We have six places on the mower where an M8 fastener must stand off from a sheet or plate, and I want one piece for all of them. Four hold sheet guards by M8 flange bolts with 18 mm flanges. The other two hold the ends of a clutch cable's sheath, by M8 adjusters with a thin nut on each side.

In every place the fastener's axis is 24 mm from the surface that the piece is welded to, and runs parallel to it. The cable is the hard case: it pushes along that axis with 550 N each time the clutch is engaged. The machine vibrates and works outdoors. At six per machine that makes 1,800 a year.

Sized for the cable, the tab serves the guards as well. The push of 550 N at 24 mm bends the welded foot with 13.2 N m. A foot 26 mm wide and 4.8 mm thick sees about 134 MPa, so I use S355 and keep a factor of 2.6 for vibration.

The 26 mm width also seats the 18 mm bolt flange fully. The hole is 9 mm, which gives an M8 some room for welding errors. The tab ends 13 mm beyond the hole's centre, with its outer corners rounded to 8 mm so that they don't catch hands or cables.

It is a flat laser-cut blank with no bends and no left or right version. It is coated together with whatever it is welded to.

The model, in build123d:

```python
"""Tab."""

import math
from functools import cache
from build123d import *

T5 = 4.76
CLEAR = {3: 3.4, 4: 4.5, 5: 5.5, 6: 6.6, 8: 9, 10: 11, 12: 13.5, 16: 17.5, 20: 20.5}
TAB_W, TAB_HOLE = 26, 24


def run(corners, close=False):
    """Lines through the corners, with an arc at each one that has a radius."""
    points, stops = [Vector(c[0], c[1]) for c in corners], []
    for k, (corner, p) in enumerate(zip(corners, points)):
        if len(corner) > 2 and corner[2]:
            a, b = (points[k - 1] - p).normalized(), (points[(k + 1) % len(points)] - p).normalized()
            half, r = math.radians(a.get_angle(b)) / 2, corner[2]
            stops.append([p + a * (r / math.tan(half)), p + (a + b).normalized() * (r / math.sin(half) - r), p + b * (r / math.tan(half))])
        else:
            stops.append([p])
    edges = []
    for k, stop in enumerate(stops):
        if len(stop) == 3:
            edges.append(Edge.make_three_point_arc(*stop))
        ahead = stops[(k + 1) % len(stops)][0]
        if (close or k + 1 < len(stops)) and (ahead - stop[-1]).length > 1e-6:
            edges.append(Edge.make_line(stop[-1], ahead))
    return Wire(edges)


def outline(*corners):
    area = sum(a[0] * b[1] - a[1] * b[0] for a, b in zip(corners, corners[1:] + corners[:1]))
    return Face(run(corners if area > 0 else corners[::-1], close=True))


def plate(face, t):
    extrude(face, amount=t / 2, dir=(0, 0, 1), both=True)


def holes(d, *spots, plane=Plane.XY, depth=30):
    with Locations(*[plane.location * Pos(*spot) for spot in spots]):
        Cylinder(d / 2, depth, mode=Mode.SUBTRACT)


@cache
def make_tab():
    """Weld tab for the guards and the clutch cable's adjusters; it is welded along its foot, y = -TAB_HOLE."""
    with BuildPart() as tab:
        plate(outline((-TAB_W / 2, -TAB_HOLE), (TAB_W / 2, -TAB_HOLE), (TAB_W / 2, TAB_W / 2, 8), (-TAB_W / 2, TAB_W / 2, 8)), T5)
        holes(CLEAR[8], (0, 0))
    return tab.part


result = make_tab()
```
